Through the middle of a robot's elbow reducer runs a 35 mm cable harness, and this part must keep it away from the gears and the grease while the elbow turns 305° about it at up to 135°/s. Measured from the arm's face, against which the reducer's output is bolted, that output has a recess 78 mm wide and 4 mm deep with an O-ring of 66 mm inside diameter in its floor; beyond it the input sleeve and its gear, bored 53 mm, spin at up to 840 rpm, and a 50 × 72 × 8 mm lip seal in the elbow housing sits at 127 to 135 mm. The end may reach 142 mm from the face, and both mouths must accept edge bushes with 2 mm walls; one per robot, 600 a year.

The seal fixes the outside at 50 mm, and its lip needs a round, smooth steel track. So the tube is turned from hollow C45 bar, with track and flange cut in one chucking to keep them true to each other.

A 44 mm bore leaves a 3 mm wall. With the bushes in place there is still 40 mm for the 35 mm harness. Outside, the spinning sleeve clears the tube by 1.5 mm all round.

At the arm's end a flange, 77.94 mm wide and 4 mm thick, fills the recess. The bolted joint clamps it there against the O-ring, so the tube stands still with the arm and needs no screws of its own. The tube is 139 mm long, which carries it 4 mm past the seal. A lead-in like that on the other edges is too small to enter the lip unharmed: at 0.5 mm by 45° it starts 49 mm wide, and the relaxed lip can be narrower than that, so the edge may fold or cut it. So this end has a smooth taper at 30° to the axis, down to 46.5 mm; it is 3 mm long, so it stops 1 mm short of the seal, and it leaves 0.75 mm of end face outside the bore's chamfer.

The model, in FreeCAD:

```python
"""Elbow cable tube. The arm's face is at z = 142; the tube runs from there toward -z and ends at z = 3."""

import math
import FreeCAD as App
import Part
from FreeCAD import Vector

LEAD = 0.5  # lead-in chamfer
PLAY = 0.06
SMALL = dict(seal=(50, 72, 8), bore=44, output=142, tube_flange=78)  # J3
TUBE_LIP = 4
TAPER_D, TAPER_ANGLE = 46.5, 30  # of the end that enters the seal: its diameter, and the taper's angle to the axis

j = SMALL
end, top = 3, j["output"]
lip = top - TUBE_LIP
tube_r = j["seal"][0] / 2
flange_r = (j["tube_flange"] - PLAY) / 2
bore_r = j["bore"] / 2

# the taper that opens the seal's lip; smooth, with no burr or edge where it meets the track
tip = TAPER_D / 2
taper_end = end + (tube_r - tip) / math.tan(math.radians(TAPER_ANGLE))

# (radius, z)
profile = [
    (tip, end),
    (tube_r, taper_end),
    (tube_r, lip),
    (flange_r - LEAD, lip),
    (flange_r, lip + LEAD),
    (flange_r, top - LEAD),
    (flange_r - LEAD, top),
    (bore_r + LEAD, top),
    (bore_r, top - LEAD),
    (bore_r, end + LEAD),
    (bore_r + LEAD, end),
]
points = [Vector(r, 0, z) for r, z in profile]
face = Part.Face(Part.makePolygon(points + [points[0]]))
tube = face.revolve(Vector(0, 0, 0), Vector(0, 0, 1), 360)

result = tube
Part.show(result)
```
